- Holds down a robot's battery, which is changed by hand and without tools.
- Datum: the middle of the battery's top. The battery is 280 mm across the robot and 130 mm along it, and weighs 7 kg.
- Finger recesses in its top reach from 72 to 98 mm each side of the middle and are 80 mm long. Nothing may press on them.
- Two posts stand 161 mm to each side. Their shoulders are 6 mm above the battery, and their M6 threads take wing nuts over 18 mm washers.
- Foam pads, 8 mm thick, go between this part and the battery.
- Jolts in transport push the battery up with 200 N.
- Damp; 100 a year.

To change the battery quickly, the nuts should only be slackened. So the 7 mm slots for the posts are open toward one long edge, and the strap slides off sideways.

It is a flat bar, 348 x 24 mm, with a crosspiece at each end of the battery. These are 24 x 100 mm, centred 122 mm out, so they press on solid battery outside the finger recesses. They carry the foam, which the posts' shoulders squeeze from 8 to 6 mm however hard the nuts are turned.

The jolt puts 100 N on each crosspiece, 39 mm inside its post. That is 3.9 N m in the bar. At 5 mm thick it has 100 mm³, so it sees 39 MPa, which suits 5052. A folded strap could be thinner, but this one needs no bend. It is laser-cut in one go, then powder-coated.

CAD program (CadQuery, mm):

```python
"""Battery strap."""

import cadquery as cq

PLATE_T = 5
STRAP_W = 24
STRAP_STUD_X = 161
PAD_X = 122
PAD_L = 100


def make_battery_strap():
    """Slides off its posts sideways once the wing nuts are slack. Its underside is z = 0, 6 mm above the battery's top."""
    strap = (
        cq.Workplane("XY")
        .rect(2 * STRAP_STUD_X + 26, STRAP_W)
        .extrude(PLATE_T)
        .edges("|Z")
        .fillet(4)
    )
    pads = (
        cq.Workplane("XY")
        .pushPoints([(i * PAD_X, 0) for i in (-1, 1)])
        .rect(STRAP_W, PAD_L)
        .extrude(PLATE_T)
        .edges("|Z")
        .fillet(3)
    )
    slots = (
        cq.Workplane("XY")
        .pushPoints([(i * STRAP_STUD_X, -STRAP_W / 2) for i in (-1, 1)])
        .slot2D(STRAP_W + 7, 7, 90)
        .extrude(PLATE_T)
    )
    return strap.union(pads).cut(slots)


result = make_battery_strap()
```
